This is the body tube of an electric cylinder with 200 mm of stroke. Heights are from its lower end face, sides from its axis.

- End faces 430 mm apart. A cap at each end has a 44.95 mm spigot, 6 mm long, with an O-ring, and four M6 screws on a 38 mm square.
- A buffer's tapered rim is held beyond each spigot.
- The piston slides in a 40 mm bore on strips 9.5 mm wide, which are pushed in from an end.
- A 6 mm wide key on the piston reaches 21.8 mm from the axis, opposite the motor, and takes 230 N sideways at peak.
- The motor's flat side is 30 mm from the axis.
- Two drop-in switches for 4 mm C-slots face the motor.
- An M5 breather near the top, on a side next to the motor's; an M5 grease port at 201 mm, on the motor's side.
- End pull 5.1 kN at peak. 300 a year.

Bore, key groove, switch slots and screw holes all run lengthwise, so one extrusion in 6063 gives them all; 300 barrels use 129 m a year. The outside is 52 mm square, which leaves 4 mm to the motor and a 6 mm wall at the bore.

The key groove is 6.2 mm wide and reaches 22.1 mm from the axis, with 3.9 mm of wall behind it. The C-slots are 24 mm apart. The corner ports are extruded at 5.1 mm and tapped M6 for 22 mm at each end.

The bore is extruded undersize and broached to 40 mm for the strips. Each end is bored to 45 mm, 7 mm deep, for the spigot. A 20° cone leads from there into the bore. It closes the strips as they enter and holds the buffer's rim. Since a strip is wider than the seat is deep, a hand can still hold it when it reaches the cone.

The breather goes in at 408 mm, above the piston's travel.

The model, in CadQuery:

```python
"""Barrel."""

import math
import cadquery as cq

LEAD_IN = 0.5  # chamfer of bores, spigots and shaft ends
YOKE_H = 66
FOOT_FLANGE_T = 22
CASE_H = 56
MOTOR_PLATE_T = 12
BARREL_W, BARREL_CORNER, BARREL_L, BARREL_BORE, BARREL_SCREWS = 52, 6, 430, 40, 38
BARREL_SEAT, BARREL_SEAT_L, BARREL_THREAD_L, SCREW_PORT_D = 45, 7, 22, 5.1
ENTRY_ANGLE = 20  # a cone leads from each seat into the bore; a guide strip is wider than the seat is deep, so it is still held from outside when it enters the cone
KEYWAY_W, KEYWAY_TO = 6.2, 22.1
SLOT_D, SLOT_MOUTH, SLOT_X, SLOT_Y = 4.2, 2.8, 23.4, 12  # C-slots for 4 mm switches
PORT_THREAD = 5
PORT_Z = 408
PISTON_PORT_Z = 40
SPIGOT_L = 6
HOUSING_H = 36
NUT_L = 30
BUFFER_H = 20
LEG_SHORT, LEG_LONG = 800, 1000  # the cylinder's length, closed and open, between the centres of its two end joints
BUFFER_BEYOND = 5
LEG_HOME = (LEG_SHORT + LEG_LONG) / 2
CASE_Z = YOKE_H + FOOT_FLANGE_T
MOTOR_PLATE_Z = CASE_Z + CASE_H
HOUSING_Z = MOTOR_PLATE_Z + MOTOR_PLATE_T
BARREL_Z = HOUSING_Z + HOUSING_H
FRONT_CAP_Z = BARREL_Z + BARREL_L
TIP_L = 62  # rod's end to the centre of the upper joint
ROD_L = LEG_LONG + BUFFER_BEYOND - TIP_L - (FRONT_CAP_Z - SPIGOT_L - BUFFER_H)
PISTON_L = LEG_SHORT - BUFFER_BEYOND - TIP_L - ROD_L - NUT_L - (BARREL_Z + SPIGOT_L + BUFFER_H)
PISTON_BELOW = TIP_L + ROD_L + PISTON_L
GREASE_PORT_Z = LEG_HOME - PISTON_BELOW + PISTON_PORT_Z - BARREL_Z


def square_of(pitch):
    return [(x * pitch / 2, y * pitch / 2) for x, y in ((1, 1), (-1, 1), (-1, -1), (1, -1))]


def entry_depth(d):
    """How far from the barrel's end its entry cone has narrowed to d."""
    return BARREL_SEAT_L + (BARREL_SEAT - d) / 2 / math.tan(math.radians(ENTRY_ANGLE))


keyway = (
    cq.Workplane("XY")
    .box(KEYWAY_TO, KEYWAY_W, BARREL_L, centered=(True, True, False))
    .edges("|Z")
    .fillet(0.4)
    .translate((-KEYWAY_TO / 2, 0, 0))
)

# seat, entry cone and screw threads of the lower end
end = (
    cq.Workplane("XZ")
    .polyline([
        (0, 0),
        (BARREL_SEAT / 2 + LEAD_IN, 0),
        (BARREL_SEAT / 2, LEAD_IN),
        (BARREL_SEAT / 2, BARREL_SEAT_L),
        (BARREL_BORE / 2, entry_depth(BARREL_BORE)),
        (0, entry_depth(BARREL_BORE)),
    ])
    .close()
    .revolve(360, (0, 0), (0, 1))
)
threads = cq.Workplane("XY").pushPoints(square_of(BARREL_SCREWS)).circle(6 / 2).extrude(BARREL_THREAD_L)

breather_port = cq.Workplane("XZ").center(0, PORT_Z).circle(PORT_THREAD / 2).extrude(-BARREL_W / 2)
grease_port = cq.Workplane("YZ").center(0, GREASE_PORT_Z).circle(PORT_THREAD / 2).extrude(BARREL_W / 2)

# Cylinder tube comes drawn to size; this shop extrudes the bore 0.6 small and pulls a sizing broach through it
barrel = (
    cq.Workplane("XY")
    .rect(BARREL_W, BARREL_W)
    .extrude(BARREL_L)
    .edges("|Z")
    .fillet(BARREL_CORNER)
    .pushPoints([(0, 0)])
    .circle(BARREL_BORE / 2)
    .cutThruAll()
    .cut(keyway)
    .pushPoints([(SLOT_X, SLOT_Y), (SLOT_X, -SLOT_Y)])
    .circle(SLOT_D / 2)
    .cutThruAll()
    .pushPoints([(SLOT_X + SLOT_D / 2, SLOT_Y), (SLOT_X + SLOT_D / 2, -SLOT_Y)])
    .rect(SLOT_D, SLOT_MOUTH)
    .cutThruAll()
    .pushPoints(square_of(BARREL_SCREWS))
    .circle(SCREW_PORT_D / 2)
    .cutThruAll()
)
for tool in (end, threads):
    barrel = barrel.cut(tool).cut(tool.mirror("XY", (0, 0, BARREL_L / 2)))

result = barrel.cut(breather_port).cut(grease_port)
```
